A shuttle carriage has a central spine, a beam 63.5 mm wide and 127 mm high. From it one arm reaches out to each side, square to the spine. One arm carries the pin lock that fixes the carriage to the floor, the other the travel gearmotor.

Each arm starts at the spine's side face and ends 589 mm from the spine's centre line. There it is closed by a welded plate, to which the lock's or the motor's mounting is welded.

The gearmotor weighs 80 kg, has its centre of mass about 655 mm from the spine's centre line, and reacts up to 410 N·m about an axis parallel to the spine. The lock pushes with 1.9 kN vertically, 668 mm from that line, and the arm feels it if the pin misses its hole.

Everything is welded and painted. Forty arms a year.

The lock side governs: at the spine's face it makes 1.9 kN × 0.64 m, or about 1.2 kN·m. The motor side makes 780 N × 0.62 m + 410 N·m, or 0.9 kN·m. Both act mostly in the vertical plane. That asks for a section that is tall rather than wide.

I take S355 tube of 50.8 × 127 × 6.35 mm. It is as high as the spine, whose 12 mm corner radius leaves a groove along top and bottom, 1.4 mm wide at the root and 12 mm at the surface. The welder fills it flush, since these two walls carry most of the bending. With a section modulus of 58,700 mm³ the stress is 21 MPa, and the stiffness helps the gearmotor keep its line.

The arm is a plain saw cut, 557.3 mm long: 589 less half the spine's width. Both ends are welded shut, so a 5 mm hole in the middle of the underside lets hot air out during welding. Facing down, it collects no dust.

The model, in FreeCAD:

```python
"""Spine arm, along Y with Z up. The origin is its middle, 310.4 mm from the spine's centre line."""

import FreeCAD as App
import Part
from FreeCAD import Vector

PLATE = 6.35
LONG_TUBE = (50.8, 127, 6.35, 8)
BEAM_TUBE = (63.5, 127, 9.53, 12)
VENT_D = 5  # in tubes that are welded shut
SUBFRAME_Y = 570
SUBFRAME_OUT = SUBFRAME_Y + LONG_TUBE[0] / 2


def rounded_bar(width, height, radius, length):
    """A solid bar along Y with rounded long edges, centred on the origin."""
    box = Part.makeBox(width, length, height, Vector(-width / 2, -length / 2, -height / 2))
    long_edges = [e for e in box.Edges if e.BoundBox.YLength > length / 2]
    return box.makeFillet(radius, long_edges)


def tube(section, length):
    """A hollow bar along Y, centred on the origin."""
    width, height, wall, radius = section
    outside = rounded_bar(width, height, radius, length)
    # The bore runs past both ends
    inside = rounded_bar(width - 2 * wall, height - 2 * wall, radius - wall, length + 2)
    return outside.cut(inside)


SPINE_ARM_L = SUBFRAME_OUT - PLATE - BEAM_TUBE[0] / 2

bar = tube(LONG_TUBE, SPINE_ARM_L)

# Vent through the middle of the bottom wall
width, height, wall, radius = LONG_TUBE
vent = Part.makeCylinder(VENT_D / 2, 2 * wall, Vector(0, 0, -height / 2 - wall / 2))

result = bar.cut(vent)
Part.show(result)
```
